Two flat battery cores, each 169.3 mm wide, 32.3 mm thick and 186 mm tall with round ends of 16.1 mm radius, are swung together face to face and must stay shut while they are handled and pushed into a can. Bands 50 mm above and below mid-height hold the pair, which weighs about 4 kg dry. A film sleeve 68.6 mm deep inside goes over them later, and the cores need most of that depth to swell on charge. The bands stay in the electrolyte for life. 2,000,000 bands are needed a year.

The band only has to keep the pair closed until the can takes over, so it should use almost none of the depth reserved for swelling. I wind a single turn of adhesive polyester tape, 0.05 mm thick. It adds 0.1 mm to the pair's 64.6 mm and leaves 3.9 mm inside the sleeve.

The tape is 22 mm wide. It follows the outer outline of the pair, with corners of 16.1 mm radius inside, and runs straight across the valley between the round ends. It therefore pulls the two cores together and doesn't wedge between them.

Winding it on the cores needs no separate forming, and the adhesive holds it to the cores.

The part in CadQuery (millimetres):

```python
"""Core tape."""

import cadquery as cq

TURNS, EYE_R, CORE_RUN = 46, 0.2, 137  # a core's cathode turns, the radius of its eye and its straight run
CATHODE_T = 0.18
ANODE_T = 0.135
SEPARATOR_T = 0.014
RINGS = 9  # a core's thickness is reckoned in rings of about five turns of each strip
CATHODE_RING = CATHODE_T * TURNS / RINGS
ANODE_RING, SEPARATOR_RING = (strip * (TURNS + 1) / (RINGS + 1) for strip in (ANODE_T, SEPARATOR_T))
RING_PITCH = CATHODE_RING + ANODE_RING + 2 * SEPARATOR_RING
ANODE_R = EYE_R + SEPARATOR_RING
SEPARATOR_R = ANODE_R + ANODE_RING
CATHODE_R = SEPARATOR_R + SEPARATOR_RING
CORE_R = CATHODE_R + RINGS * RING_PITCH
TAPE_T = 0.05
TAPE_W = 22

# one band round both cores
cores = (
    cq.Workplane("XY")
    .box(CORE_RUN + 2 * CORE_R, 4 * CORE_R, TAPE_W)
    .edges("|Z")
    .fillet(CORE_R)
)
tape = (
    cq.Workplane("XY")
    .box(CORE_RUN + 2 * (CORE_R + TAPE_T), 4 * CORE_R + 2 * TAPE_T, TAPE_W)
    .edges("|Z")
    .fillet(CORE_R + TAPE_T)
    .cut(cores)
)

result = tape
```
